The front piece of an outdoor 480 V car-charging plug enters the car's inlet and holds seven contacts; 50,000 are needed a year, to V-0. Measured from the plug's shoulder, its rim lies 37 mm ahead and enters a groove 64.5 mm across, while the inlet's block needs a well 51.8 mm wide and 35.5 mm deep, with tubes of 13.8 and 9.3 mm ending 8 mm under the rim. Power contacts stand at (0, 0), (±16, 0) and (±8, -13.9) and pilots at (±8, 11.2), with O-rings that seal in 10.5 and 7.0 mm bores; a retainer with four screws at (±19, ±11) closes them in 12 mm behind the shoulder, the handle's 62.3 mm bore surrounds the rear with three side screws 6.5 mm back, at the left, the right and underneath, and a 7 mm lock pin 20.5 mm ahead, from the top or either side, must hold 200 N.

Everything that sets a contact's position belongs in one piece, so shroud, floor, tubes and rear skirt are a single moulding in flame-retardant glass-filled nylon. The outside is 62 mm across, which leaves 1.25 mm all round in the groove, and a flat on top keys it. Each tube narrows to a lip at its mouth, 6.8 or 3.8 mm wide, that keeps fingers out. Inside, a step stops the contact's collar when the plug is pulled out.

Three windows, 7.5 by 12 mm, admit the lock pin, and a fourth underneath drains the well. The 10.5 mm of shroud ahead of a window is sheared on two faces about 4.5 mm thick, so 200 N gives about 2 MPa. The side screws enter blind bosses in front of the skirt's seal groove, so water in their holes stays outside. Windows, groove and screw holes need four slides; all else draws along the axis.

The part in CadQuery (millimetres):

```python
"""Nose."""

import math
import cadquery as cq

DRAFT = 0.6
SLOPE = math.tan(math.radians(DRAFT))
PLAY = 0.2
NOSE_R = 31
NOSE_LENGTH, FLAT_DROP, NOSE_CORNER, RIM_FILLET, ROOT_FILLET = 37, 7, 10, 0.8, 0.6
WELL_R, WELL_DROP, WELL_DEPTH, TUBE_RECESS, LIP, ENTRY = 25.9, 6.8, 35.5, 8, 1.2, 0.7  # the well narrows from its rim, as the inlet's block does
FLOOR_Z, TUBE_Z = NOSE_LENGTH - WELL_DEPTH, NOSE_LENGTH - TUBE_RECESS
WINDOW_W, WINDOW_L, WINDOW_Z = 7.5, 12, 20.5
NOTCH_W, NOTCH_L, NOTCH_DEPTH = 1.2, 1.3, 1
POWER = dict(tube=13.8, mouth=6.8, room=8.4, seat=10.5)
PILOT = dict(tube=9.3, mouth=3.8, room=5.1, seat=7)
COLLAR_FROM = 26
GROOVE_AT = 29.5
EDGE = 0.3
CONTACTS = {  # x, y, size, set back from the tube's end: earth makes first, CP last. Facing it with the flat up, PP, L1 and L2 are on the left
    "PE": (0, 0, POWER, 1.5), "L1": (-16, 0, POWER, 3.5), "L2": (-8, -13.9, POWER, 3.5), "L3": (8, -13.9, POWER, 3.5),
    "N": (16, 0, POWER, 3.5), "PP": (-8, 11.2, PILOT, 3), "CP": (8, 11.2, PILOT, 6.5)}
FLOOR = 2.8
SKIRT_LENGTH = 28
SKIRT_WALL = 3.2
TOWER_Z = -12
TOWER_WALL = 1.75
SEAL_Z = -14.5
SEAL_GROOVE_W = 2.8
SEAL_GROOVE_DEPTH = 1.6
SIDE_SCREW_LENGTH = 8
TIP_ROOM = 0.7
PILOT_HOLE = 2.3
BOSS_LENGTH = 8
BOSS_D = 5.8
RETAINER_SCREWS = [(x, y) for x in (-19, 19) for y in (-11, 11)]
SIDE_SCREW_Z = -6.5
SIDE_SCREW_R = 32.6
SIDE_SCREW_ANGLES = (0, 180, 270)
WINDOWS = ((0, FLAT_DROP), (90, 0), (180, 0), (270, 0))  # angle about Z, drop


def d_shape(r, z=0, drop=FLAT_DROP):
    """A circle with a flat top and rounded corners, parallel to the nose's outline."""
    corner = NOSE_CORNER + r - NOSE_R
    y = r - drop - corner  # (x, y) is the centre of the right corner's arc
    x = math.sqrt((r - corner) ** 2 - y ** 2)
    angle = math.atan2(y, x)
    middle = (angle + math.pi / 2) / 2
    end_x, end_y = r * math.cos(angle), r * math.sin(angle)
    mid_x, mid_y = x + corner * math.cos(middle), y + corner * math.sin(middle)
    return (
        cq.Workplane("XY", origin=(0, 0, z))
        .moveTo(-x, r - drop)
        .lineTo(x, r - drop)
        .threePointArc((mid_x, mid_y), (end_x, end_y))
        .threePointArc((0, -r), (-end_x, end_y))
        .threePointArc((-mid_x, mid_y), (-x, r - drop))
        .close()
    )


def turned(points):
    """A solid of revolution about Z through (radius, z) points."""
    return cq.Workplane("XZ").polyline(points).close().revolve(360, (0, 0, 0), (0, 1, 0))


def peg(d, root, tip, slope=SLOPE):
    """A drafted round post or core pin, d across at its root."""
    return turned([(0, root), (d / 2, root), (d / 2 - slope * abs(tip - root), tip), (0, tip)])


def d_prism(r, start, end, lean, drop=FLAT_DROP):
    """The nose's outline from start to end; lean 1 widens it by the draft, -1 narrows it."""
    end_r = r + lean * SLOPE * abs(end - start)
    wires = [d_shape(r, start, drop).val(), d_shape(end_r, end, drop).val()]
    return cq.Workplane(obj=cq.Solid.makeLoft(wires, True))


def around(body, angle):
    """The body turned about Z."""
    return body.rotate((0, 0, 0), (0, 0, 1), angle)


back, lean = FLOOR_Z - FLOOR, SLOPE * (TUBE_Z - FLOOR_Z) / 2
nose = (
    d_prism(NOSE_R, 0, NOSE_LENGTH, -1)
    .faces(">Z").edges().fillet(RIM_FILLET)
    .union(d_prism(NOSE_R, 0, -SKIRT_LENGTH, -1))
    .cut(d_prism(WELL_R, NOSE_LENGTH, FLOOR_Z, -1, WELL_DROP))
    .cut(d_prism(WELL_R + ENTRY, NOSE_LENGTH, NOSE_LENGTH - 2 * ENTRY, -1 / SLOPE, WELL_DROP))  # lead-in
    .cut(d_prism(NOSE_R - SKIRT_WALL, back, -SKIRT_LENGTH, 1))
)

# seal groove
groove = (
    cq.Workplane("XY", origin=(0, 0, SEAL_Z))
    .circle(2 * NOSE_R)
    .extrude(SEAL_GROOVE_W / 2, both=True)
    .cut(d_shape(NOSE_R - SEAL_GROOVE_DEPTH, SEAL_Z).extrude(SEAL_GROOVE_W / 2, both=True))
)
nose = nose.cut(groove)

# for the car's lock pin in the flat and at each side, and a drain underneath
flare = 2 * 8 * math.tan(math.radians(1))
for angle, drop in WINDOWS:
    window = (
        cq.Workplane("XZ", origin=(0, WELL_R - drop - 1, WINDOW_Z))
        .rect(WINDOW_W, WINDOW_L)
        .workplane(offset=-8)
        .rect(WINDOW_W + flare, WINDOW_L + flare)
        .loft(ruled=True)
    )
    nose = nose.cut(around(window, angle))

# bosses for the side screws
taper = 2 * SLOPE * (back - TOWER_Z)
boss = (
    cq.Workplane("XY", origin=(NOSE_R - 2 - BOSS_LENGTH / 2, 0, back))
    .rect(BOSS_LENGTH, BOSS_D)
    .workplane(offset=TOWER_Z - back)
    .rect(BOSS_LENGTH - taper, BOSS_D - taper)
    .loft(ruled=True)
)
for angle in SIDE_SCREW_ANGLES:
    nose = nose.union(around(boss, angle))

for x, y in RETAINER_SCREWS:
    nose = nose.union(peg(BOSS_D + PLAY, back, TOWER_Z).translate((x, y, 0)))
    nose = nose.cut(peg(PILOT_HOLE, TOWER_Z, back).translate((x, y, 0)))

for x, y, size, setback in CONTACTS.values():
    step, lip = TUBE_Z - setback - COLLAR_FROM, TUBE_Z - LIP
    tube, seat = size["tube"] / 2, size["seat"] / 2 - SLOPE * (GROOVE_AT - COLLAR_FROM)
    room, mouth = size["room"] / 2, size["mouth"] / 2
    post = turned([(0, FLOOR_Z), (tube + lean, FLOOR_Z), (tube - lean, TUBE_Z - ENTRY), (tube - lean - ENTRY, TUBE_Z), (0, TUBE_Z)])
    tower = peg(size["seat"] + 2 * TOWER_WALL, back, TOWER_Z, 2 * SLOPE)
    cavity = turned([(0, TOWER_Z), (seat + 2 * EDGE, TOWER_Z), (seat + SLOPE * (step - TOWER_Z), TOWER_Z + 1), (seat, step),
                     (room + SLOPE * (lip - step), step), (room, lip), (mouth, lip), (mouth, TUBE_Z), (0, TUBE_Z)])
    notch = cq.Workplane("XY").box(NOTCH_W, 2 * NOTCH_L, 2 * NOTCH_DEPTH)  # drip notch
    nose = (
        nose.union(post.translate((x, y, 0)))
        .union(tower.translate((x, y, 0)))
        .cut(cavity.translate((x, y, 0)))
        .cut(notch.translate((x, y - tube, TUBE_Z)))
    )

floor = nose.faces("|Z").filter(lambda f: abs(f.Center().z - FLOOR_Z) < EDGE).sort(lambda f: f.Area())[-1]
nose = floor.edges().fillet(ROOT_FILLET)

# blind, so that the screws stay outside the seal and far from the contacts
side_screw = (
    cq.Workplane("YZ", origin=(SIDE_SCREW_R, 0, SIDE_SCREW_Z))
    .circle(PILOT_HOLE / 2)
    .extrude(SIDE_SCREW_LENGTH + TIP_ROOM, both=True)
)
for angle in SIDE_SCREW_ANGLES:
    nose = nose.cut(around(side_screw, angle))

result = nose
```
